This is the rear half of the long dress on a life-size robot, with a service door in it. It is bonded to a front half along both flanks, and to a flat ring inside the hem. One per robot, 120 a year, white.

Heights are from the hem. The seam's half width is 223 mm at the hem, 121 at 682 (the waist) and 133 at the top edge, 759. At the same heights the figure is 200, 94 and 98 mm deep behind the seam plane.

The door's steel frame is flat, 194 x 256 mm, and leans forward by 6.5 degrees. Its centre is 214 mm up and 169.3 mm behind the seam plane. It has six M3 screws. The door itself is 164 x 228 mm and needs something to close against. Door and frame weigh about 0.8 kg. We have no fibreglass shop, and money for simple moulds only.

Drawn straight backward from the seam plane, this half has no undercut, although the waist is narrower than the top. So a single open mould does, and ABS can be vacuum-formed over it. The sheet thins as it stretches: clamped at 860 x 550 mm, its 0.47 m2 must cover about 0.42 m2 of skin, 0.10 of the mould's ends and 0.20 of flat rim, 0.72 in all. A 3 mm sheet would come out at about 2 mm on average, so the 3 mm wall takes a 5 mm sheet. The sides lean by 2 degrees to release. ABS also bonds well to the other half and takes paint.

A flat frame can't lie on a curved back. A flat recess is therefore formed in, about 9 mm deep at the middle, so that it runs out just beyond the frame's edges. It is 259 mm high, 3 mm more than the frame. Its lower and upper ends slope, so the sheet can follow them.

The window is routed to 150 x 212 mm, smaller than the door. That leaves about 7 mm all round for the door to close against. The six screw holes are 4 mm, which gives the M3 screws some float.

The part in CadQuery (millimetres):

```python
"""Skirt back. Heights (z) are from the ground, with the hem at 297.6; the seam plane is y = 0, and the back faces -y."""

import math
import cadquery as cq

DECK = 3.04
PLATE = 4.76
HEAVY = 6.35
WALL = 3
BOARD_ABS = 4
DRAFT = 2
PARTING = 0.075  # each half of a shell ends so far from the plane between them
CHASSIS_Z = 70
PILLAR_L = 103.2
CHASSIS_TOP = CHASSIS_Z + HEAVY
MID_Z = CHASSIS_TOP + PILLAR_L
MID_TOP = MID_Z + DECK
TOP_Z = MID_TOP + PILLAR_L
TOP_TOP = TOP_Z + DECK
YOKE_Z = 1057
HEM_Z = TOP_TOP + PLATE + BOARD_ABS
BODY_ROWS = ((292, 223, 200, 200, 3.1), (310, 223, 200, 200, 3.1), (425, 210, 187, 184, 3), (545, 197, 175, 168, 3), (662, 184, 163, 153, 2.9), (748, 173, 152, 141, 2.8), (820, 161, 139, 130, 2.7),
             (882, 145, 121, 117, 2.6), (930, 129, 104, 105, 2.5), (980, 121, 94, 98, 2.4), (1015, 123, 94, 100, 2.4), (1058, 133, 98, 109, 2.4), (1090, 145, 101, 122, 2.5), (1128, 156, 104, 132, 2.6),
             (1165, 161, 102, 124, 2.6), (1198, 159, 94, 104, 2.6), (1220, 149, 85, 88, 2.5), (1234, 133, 78, 79, 2.4), (1245, 112, 72, 72, 2.3))  # height, half width, depth behind the seam plane, depth ahead of it, fullness (2 is an ellipse)
DOOR_Y, DOOR_Z, DOOR_LEAN = -169.3, 512, 6.5
DOOR_WINDOW = (150, 212)
DOOR_RECESS = 129.5
FRAME_SCREWS = ((-92, -58), (-92, 58), (0, -121.5), (0, 121.5), (90, -104), (90, 104))
BACK = (0, -1, 0)
RIGHT = (1, 0, 0)


def sin(degrees):
    return math.sin(math.radians(degrees))


def cos(degrees):
    return math.cos(math.radians(degrees))


DOOR_PLANE = cq.Plane((0, DOOR_Y, DOOR_Z), RIGHT, (0, -cos(DOOR_LEAN), sin(DOOR_LEAN)))

RATES = [[(v - u) / (b[0] - a[0]) for u, v in zip(a, b)] for a, b in zip(BODY_ROWS, BODY_ROWS[1:])]
SLOPES = [RATES[0], *([2 * p * q / (p + q) if p * q > 0 else 0 for p, q in zip(a, b)] for a, b in zip(RATES, RATES[1:])), RATES[-1]]


def row_at(z):
    """The sizes at height z, on curves that pass through the rows and never overshoot them."""
    k = sum(row[0] <= z for row in BODY_ROWS) - 1
    h = BODY_ROWS[k + 1][0] - BODY_ROWS[k][0]
    t = (z - BODY_ROWS[k][0]) / h
    return [(1 + 2 * t) * (1 - t) ** 2 * a + t * (1 - t) ** 2 * h * p + t * t * (3 - 2 * t) * b + t * t * (t - 1) * h * q
            for a, b, p, q in zip(BODY_ROWS[k], BODY_ROWS[k + 1], SLOPES[k], SLOPES[k + 1])]


def skin_point(z, turn):
    """A point of the skin: turn runs from 0 at the right flank to 180 at the left, over the back."""
    _, half, back, _, n = row_at(z)
    c, s = cos(turn), sin(turn)
    r = (abs(c) ** n + abs(s) ** n) ** (-1 / n)
    y = back * r * s
    return (half - y * sin(DRAFT)) * r * c, -y, z


def skin_normal(z, turn):
    a, b, c, d = (skin_point(z + dz, turn + dt) for dz, dt in ((0, -0.1), (0, 0.1), (-1, 0), (1, 0)))
    u, v = [q - p for p, q in zip(a, b)], [q - p for p, q in zip(c, d)]
    n = u[1] * v[2], -u[0] * v[2], u[0] * v[1] - u[1] * v[0]
    return [-k / math.hypot(*n) for k in n]


def level_line(z, inset, gap):
    """Points on the back half of the level line at z, inset under the skin. It ends gap short of the parting plane (past it, if negative)."""
    points = []
    for turn in range(0, 181, 6):
        over = z
        for _ in range(3 if inset else 1):
            n = skin_normal(over, turn)
            over = round(z + inset * n[2], 2)
        x, y, _ = (p - inset * k for p, k in zip(skin_point(over if inset else z, turn), n))
        if turn % 180 == 0:
            x, y = x + math.copysign(sin(DRAFT), x) * (-y - gap), -gap
        points.append(cq.Vector(x, y, z))
    return points


def levels(low, high, step=14):
    """Heights at even steps along the flank."""
    fine = [row_at(low + (high - low) * k / 400) for k in range(401)]
    run = [0]
    for a, b in zip(fine, fine[1:]):
        run.append(run[-1] + math.hypot(b[0] - a[0], b[1] - a[1]))
    count = max(round(run[-1] / step), 24)
    return [low, *(fine[sum(r <= run[-1] * k / count for r in run)][0] for k in range(1, count)), high]


def lofted(low, high, inset, gap):
    """The back half of the body between two heights."""
    lines = [level_line(z, inset, gap) for z in levels(low, high)]
    skin = cq.Face.makeSplineApprox(lines, tol=0.03, minDeg=3, maxDeg=3)
    bottom, *sides, top = sorted(skin.Edges(), key=lambda e: e.Center().z)
    ends = [bottom, top]
    chords = [cq.Edge.makeLine(end.startPoint(), end.endPoint()) for end in ends]
    outlines = [[*sides, *chords], *zip(ends, chords)]
    flats = [cq.Face.makeFromWires(cq.Wire.assembleEdges(list(edges))) for edges in outlines]
    return cq.Workplane(obj=cq.Solid.makeSolid(cq.Shell.makeShell([skin, *flats])))


def door_recess(inset):
    """What the flat recess for the door takes from the back of the skirt: a steep sill, and a gentle head."""
    sill, head = 62, 22
    low, high = -DOOR_RECESS - inset * sin(sill / 2) / cos(sill / 2), DOOR_RECESS + inset * sin(head / 2) / cos(head / 2)
    return (
        cq.Workplane(cq.Plane(DOOR_PLANE.origin, DOOR_PLANE.yDir, RIGHT))
        .polyline([(low, -inset), (high, -inset), (high + 70 * cos(head), 70 * sin(head) - inset), (low - 35 * cos(sill), 35 * sin(sill) - inset)])
        .close()
        .extrude(200, both=True)
    )


def skirt_body(inset=0.0, past=0.0, gap=PARTING):
    return lofted(HEM_Z - past, YOKE_Z + past, inset, gap).cut(door_recess(inset))


door_window = (
    cq.Workplane(cq.Plane((0, DOOR_Y, DOOR_Z), RIGHT, BACK))
    .rect(*DOOR_WINDOW)
    .extrude(20, both=True)
    .edges("|Y")
    .fillet(10)
)
frame_screws = cq.Workplane(DOOR_PLANE).pushPoints(FRAME_SCREWS).circle(2).extrude(2 * WALL, both=True)

result = skirt_body().cut(skirt_body(WALL, 2, -2)).cut(door_window).cut(frame_screws)
```
